Most of the switchgear of a control cabinet, about 4 kg, is mounted on this plate at the bench and then goes in through a front opening 332 x 472 mm, below an angle under the roof whose lower face is 486.5 mm above the cabinet's lower edge. It lands on four M6 standoffs, 16 mm long and 310 x 440 mm apart, centred 255 mm above the cabinet's lower edge. With x from the middle and heights from that edge, M4 screws driven from the front hold two rails (x -148 and 2, heights 355 and 170), long ducts (x ±130, heights 448 and 76), a short duct (x -128.5 and -11.5, height 262), a riser duct (x 35, heights 122.5 and 401.5) and an inverter (x 75 and 145, heights 203 and 387); the yearly number is 60.

The plate is cut from galvanised sheet, 2.28 mm thick, so it needs no paint and the earthed devices sit on bare metal. The laser cuts the outline and all the holes in one go.

It measures 328 x 460 mm with 4 mm corners. That passes the opening with 2 mm to spare at each side and 6 mm below, and the roof's angle with 1.5 mm, so the plate goes straight in with its devices on.

An M4 thread cut in 2.28 mm of sheet has only three turns, and a loose nut can't be reached once the plate is in place. The sixteen device holes are therefore 5.4 mm, for M4 clinch nuts pressed in from behind, where the standoffs, whose 16 mm include the cabinet's 1.9 mm back, leave 14.1 mm of room. The four fixing holes are 7 mm for M6, which takes up small errors between the standoffs.

The model, in FreeCAD:

```python
"""Mounting plate."""

import FreeCAD as App
import Part
from FreeCAD import Vector

CAB_H = 510
PANEL_W = 328
PANEL_H = 460
PANEL_T = 2.28
PANEL_HOLES = (310, 440)
RAIL_X = -73
UPPER_RAIL = 355
LOWER_RAIL = 170
DUCT_W = 30
DUCT_WALL = 1.5
DUCT_END = 30
RISER_X, TOP_DUCT, MID_DUCT, LOW_DUCT = 35, 448, 262, 76
LONG_DUCT, SHORT_DUCT, RISER_L = 320, 177, TOP_DUCT - LOW_DUCT - DUCT_W - 2 * DUCT_WALL
SHORT_DUCT_X = RISER_X - DUCT_W / 2 - DUCT_WALL - SHORT_DUCT / 2
INVERTER_AT = (110, 295)
INVERTER_HOLES = (70, 184)
PANEL_SCREWS = {
    "rail": [(RAIL_X + side * 75, z) for z in (UPPER_RAIL, LOWER_RAIL) for side in (-1, 1)],
    "duct": [(side * (LONG_DUCT / 2 - DUCT_END), z) for z in (TOP_DUCT, LOW_DUCT) for side in (-1, 1)]
    + [(SHORT_DUCT_X + side * (SHORT_DUCT / 2 - DUCT_END), MID_DUCT) for side in (-1, 1)]
    + [(RISER_X, MID_DUCT + side * (RISER_L / 2 - DUCT_END)) for side in (-1, 1)],
    "inverter": [(INVERTER_AT[0] + i * INVERTER_HOLES[0] / 2, INVERTER_AT[1] + j * INVERTER_HOLES[1] / 2) for i in (-1, 1) for j in (-1, 1)],
}
CLINCH_HOLE = 5.4


def corners(pitches, centre=(0, 0)):
    return [(centre[0] + i * pitches[0] / 2, centre[1] + j * pitches[1] / 2) for i in (-1, 1) for j in (-1, 1)]


def hole(place, radius):
    return Part.makeCylinder(radius, PANEL_T + 2, Vector(place[0], place[1], -PANEL_T - 1))


STANDOFFS = corners(PANEL_HOLES, (0, CAB_H / 2))
PANEL_NUTS = [place for places in PANEL_SCREWS.values() for place in places]

piece = Part.makeBox(PANEL_W, PANEL_H, PANEL_T, Vector(-PANEL_W / 2, (CAB_H - PANEL_H) / 2, -PANEL_T))
piece = piece.makeFillet(4, [e for e in piece.Edges if e.BoundBox.ZLength > PANEL_T / 2])
holes = [hole(place, 3.5) for place in STANDOFFS]
holes += [hole(place, CLINCH_HOLE / 2) for place in PANEL_NUTS]  # for M4 clinch nuts
piece = piece.cut(holes)

result = piece
Part.show(result)
```
